Three upright heater cards of a toaster, 113 g in all, stand on this part, and crumbs must fall past them into a tray below. From the toaster's centre at worktop level, the cards are at x 0 and ±46 with their lower edges at z 25 and tabs 12 mm wide, 0.4 mm thick and 2.5 mm deep at y ±60; the bread slots above are 29 x 256 mm, centred on x ±23. It joins two 0.5 mm steel end walls at y ±134, which have slots 8.2 mm wide and 0.8 mm high at x ±23, z 24.85, and it fits between side shields at x ±51.7 and above the tray's rim at z 16, at about 250 °C, in 150,000 toasters a year.

At 250 °C zinc coatings peel, so the floor is aluminised DX51D. The load is small and 0.3 mm sheet will do, stamped in a progressive die.

Flanges 5 mm deep along both sides stiffen the 268 mm span. They end at z 20, above the tray, and stand at x ±50, 1.7 mm inside the shields.

Four openings, each 34 x 113 mm, let the crumbs through. Between them remain a 12 mm strip under the centre card, 10 mm strips under the outer cards and an 8 mm crossbar. The ends stay solid from y ±117, so crumbs from the last 11 mm of each bread slot land on metal. I accept that to keep a firm strip at the end walls.

Six slots of 0.8 x 12.4 mm locate the card tabs with little play. Two 8 mm tabs at each end pass through the wall and fold over, which saves screws.

The model, in FreeCAD:

```python
"""Chassis floor."""

import math

import FreeCAD as App
import Part
from FreeCAD import Vector

SIDES = (-1, 1)
TAB_W = 8
FOLD = 3.5
SLOT_X = 23
END_Y = 134
END_T = 0.5
DECK_Z = 20
FLOOR_Z = 25
SHIELD_X = 52
FLOOR_T = 0.3
CARD_X = (-46, 0, 46)
CARD_TAB_Y = 60
TRAY_Y = 121


def tab(t, wall=END_T):
    """A tab that runs along +v through a wall and is folded over to -u."""

    def point(u, v):
        return Vector(-TAB_W / 2, -END_Y - v, FLOOR_Z + u)

    def bend(r):
        """Quarter circle about the centre of the fold."""
        u, v = -2 * t, wall - t
        d = r * math.sqrt(0.5)
        return Part.Arc(point(u + r, v), point(u + d, v + d), point(u, v + r)).toShape()

    outer = Part.makePolygon([
        point(-2 * t, wall + t),
        point(-FOLD, wall + t),
        point(-FOLD, wall),
        point(-2 * t, wall),
    ])
    inner = Part.makePolygon([
        point(-t, wall - t),
        point(-t, -1),
        point(0, -1),
        point(0, wall - t),
    ])
    wire = Part.Wire([bend(2 * t)] + outer.Edges + [bend(t)] + inner.Edges)
    return Part.Face(wire).extrude(Vector(TAB_W, 0, 0))


def card_slots(xs, z):
    return [
        Part.makeBox(0.8, 12.4, 2, Vector(x - 0.4, k * CARD_TAB_Y - 6.2, z - 1))
        for x in xs
        for k in SIDES
    ]


def rounded_box(x, height, radius):
    """A box on the deck with its two long top edges rounded."""
    box = Part.makeBox(2 * x, 2 * END_Y, height, Vector(-x, -END_Y, DECK_Z))
    edges = [
        e for e in box.Edges
        if e.BoundBox.YLength > 1 and e.BoundBox.ZMin > DECK_Z + height / 2
    ]
    return box.makeFillet(radius, edges)


x = SHIELD_X - 2
height = FLOOR_Z - DECK_Z

# bent sheet, open below and at both ends
inside = rounded_box(x - FLOOR_T, height - FLOOR_T, FLOOR_T)
floor = rounded_box(x, height, 2 * FLOOR_T).cut(inside)

# folded tabs at both ends
front_tab = tab(FLOOR_T)
back_tab = front_tab.mirror(Vector(0, 0, 0), Vector(0, 1, 0))
tabs = []
for k in SIDES:
    for end_tab in (front_tab, back_tab):
        tabs.append(end_tab.translated(Vector(k * SLOT_X, 0, 0)))
floor = floor.multiFuse(tabs).removeSplitter()

# crumbs fall through
crumb_slots = []
for i in SIDES:
    for k in SIDES:
        corner = Vector(i * SLOT_X - 34 / 2, k * TRAY_Y / 2 - (TRAY_Y - 8) / 2, FLOOR_Z - 1)
        slot = Part.makeBox(34, TRAY_Y - 8, 2, corner)
        upright = [e for e in slot.Edges if e.BoundBox.ZLength > 1]
        crumb_slots.append(slot.makeFillet(4, upright))
floor = floor.cut(crumb_slots + card_slots(CARD_X, FLOOR_Z))

result = floor
Part.show(result)
```
